The motor bay of a treadmill lies between two steel side tubes under a plastic hood. The hood's wall stands off the tube, and this part fills the step on the left. 20,000 are needed a year.

Datum: a point on the tube's outer face, at mid-height; x forward, z up.
- The tube is 50 mm high, with its corners rounded by 4 mm, and ends 159 mm ahead of the datum.
- M4 threads in the tube at (x, z): (-44, 16), (44, 16), (-125, -4) and (115, -4) mm.
- The hood's inner face is about 15.4 mm from the tube and comes down to z = 8. Its own two screws pass through this part into the upper threads, and their pull must not bend the hood.
- All plastic round the motor bay must be rated V-0.
- It is seen from the side and gets kicked by shoes.

Half visible trim, half spacer: that suggests a shallow moulded tray with its open side on the tube. I use flame-retardant ABS with a 2 mm wall.

It is 306 x 49 mm, so it stays just inside the tube's height, and 15 mm deep, which leaves about 0.4 mm under the hood. Corners are rounded by 6 mm and the outer edge by 3.5 mm. The long walls lie over the tube's rounded corners, 0.3 to 2 mm off the steel, so the cover stands on its bosses and end walls.

Four bosses run from the outer wall down to the steel, 8 mm across at the foot, with 4.5 mm holes. The lower two screws hold the cover alone. The upper two clamp hood, boss and tube in one stack, so the force goes through the boss, and the hood's wall is backed where it is pulled once it has closed that 0.4 mm.

Walls, bosses and holes all taper along one direction, so a two-part mould without slides makes it.

CAD program (CadQuery, mm):

```python
"""Left motor cover. The origin is the datum; in the result x points forward, y down and z out from the tube."""

from math import radians, tan
import cadquery as cq

DRAFT = 1
CLEAR = 4.5

SKIRT_LENGTH = 306
SKIRT_H = 49
SKIRT_DEPTH = 15
SKIRT_WALL = 2
HOOD_SCREWS, SKIRT_SCREWS = [(-44, 16), (44, 16)], [(-125, -4), (115, -4)]


def motor_cover_form(inset):
    """The drafted cover body, with the edge between walls and roof rounded."""
    outline = (
        cq.Sketch()
        .rect(SKIRT_LENGTH - 2 * inset, SKIRT_H - 2 * inset)
        .vertices()
        .fillet(6 - inset)
    )
    return (
        cq.Workplane("XY")
        .placeSketch(outline)
        .extrude(SKIRT_DEPTH - inset, taper=DRAFT)
        .faces(">Z")
        .edges()
        .fillet(3.5 - inset)
    )


def pins(d0, d1, height):
    """Round bosses or core pins at the screws, d0 across at the rim and d1 at the far end."""
    return (
        cq.Workplane("XY")
        .pushPoints(HOOD_SCREWS + SKIRT_SCREWS)
        .eachpoint(cq.Solid.makeCone(d0 / 2, d1 / 2, height))
    )


def make_right_motor_cover():
    boss_h = SKIRT_DEPTH - 1
    bosses = pins(8, 8 + 2 * boss_h * tan(radians(DRAFT)), boss_h)
    holes = pins(CLEAR + 2 * SKIRT_DEPTH * tan(radians(0.5)), CLEAR, SKIRT_DEPTH)
    return (
        motor_cover_form(0)
        .cut(motor_cover_form(SKIRT_WALL))
        .union(bosses)
        .cut(holes)
    )


part = make_right_motor_cover()

result = part.mirror("XZ")
```
